Two tall end guards on a pallet car are held apart at the top by overhead ties, and at each end of a tie this part makes the connection. The tie is a 40 x 50 mm tube with a 3 mm wall that lies on the guard's 40 mm high top rail and ends flush with that rail's outer face. Measured from the tie's centre line, the rail has M8 threads 18 and 93 mm toward the car's middle, at half its height. The tie pushes or pulls with up to 1 kN as loads lean on a guard, and the guards must not skew against each other. It has to come apart for transport. The need is 120 a year, for a damp hall.

Tie and rail end in the same plane, so a flat plate over both is the simplest joint. It is laser cut from 8 mm S235, 138 x 90 mm with 4 mm corners, and welded to the tie's end. There it also closes the tube's end against damp.

The lower 40 mm cover the rail's face and take two M8 bolts through 9 mm holes. At 75 mm apart they hold the corner square, which keeps the guards from skewing. The bolts go in from outside, where they can be reached.

When the tie pushes, only the bolts hold the plate to the rail. They lie 45 mm under the tie's axis, so 1 kN bends the plate there by 45 N·m. Counting only the tie's 40 mm width, the section modulus of a 5 mm plate is 40 × 5² / 6 = 167 mm³, which gives 270 MPa, against a yield of 235. Such a plate could stay bent. This one is therefore 8 mm thick, which gives 427 mm³ and 105 MPa. Its bolts are M8 x 20: the rail's threads begin 5 mm behind its face, so M8 x 16 bolts would reach only 3 mm into them, and the longer ones reach 7 mm.

The shape works on either side when turned round, so one plate serves all four corners.

The model, in build123d:

```python
"""Tie plate. Its origin lies on the top rail's middle, under the tie."""

from build123d import *

X = Vector(1, 0, 0)
CLEAR = {4: 4.5, 5: 5.5, 6: 6.6, 8: 9, 10: 11, 12: 13.5, 16: 17.5}  # ISO 273 clearance holes
GUARD_TUBE = (50, 40, 5, 8)
TOP_TIE_Y, TOP_TIE = 618, (40, 50, 3, 6)
TIE_PLATE_T, TIE_PLATE_Y, TIE_PLATE_BOLTS = 8, 500, (525, 600)


def at(point, normal):
    return Plane(Vector(point), z_dir=normal).location


def holes(d, depth, normal, points):
    """Holes that start at points on a face with that outward normal."""
    with Locations(*[at(p, normal) for p in points]):
        Cylinder(d / 2, depth, align=(Align.CENTER, Align.CENTER, Align.MAX), mode=Mode.SUBTRACT)


def block(xs, ys, zs, mode=Mode.ADD):
    with Locations((sum(xs) / 2, sum(ys) / 2, sum(zs) / 2)):
        Box(*(abs(b - a) for a, b in (xs, ys, zs)), mode=mode)


def span(size, middle=0):
    return middle - size / 2, middle + size / 2


low, high = -GUARD_TUBE[1] / 2, GUARD_TUBE[1] / 2 + TOP_TIE[1]
with BuildPart() as plate:
    block(span(TIE_PLATE_T), (TIE_PLATE_Y - TOP_TIE_Y, TOP_TIE[0] / 2), (low, high))
    fillet(plate.edges().filter_by(Axis.X), 4)
    holes(CLEAR[8], TIE_PLATE_T, X, [(TIE_PLATE_T / 2, y - TOP_TIE_Y, 0) for y in TIE_PLATE_BOLTS])

result = plate.part
```
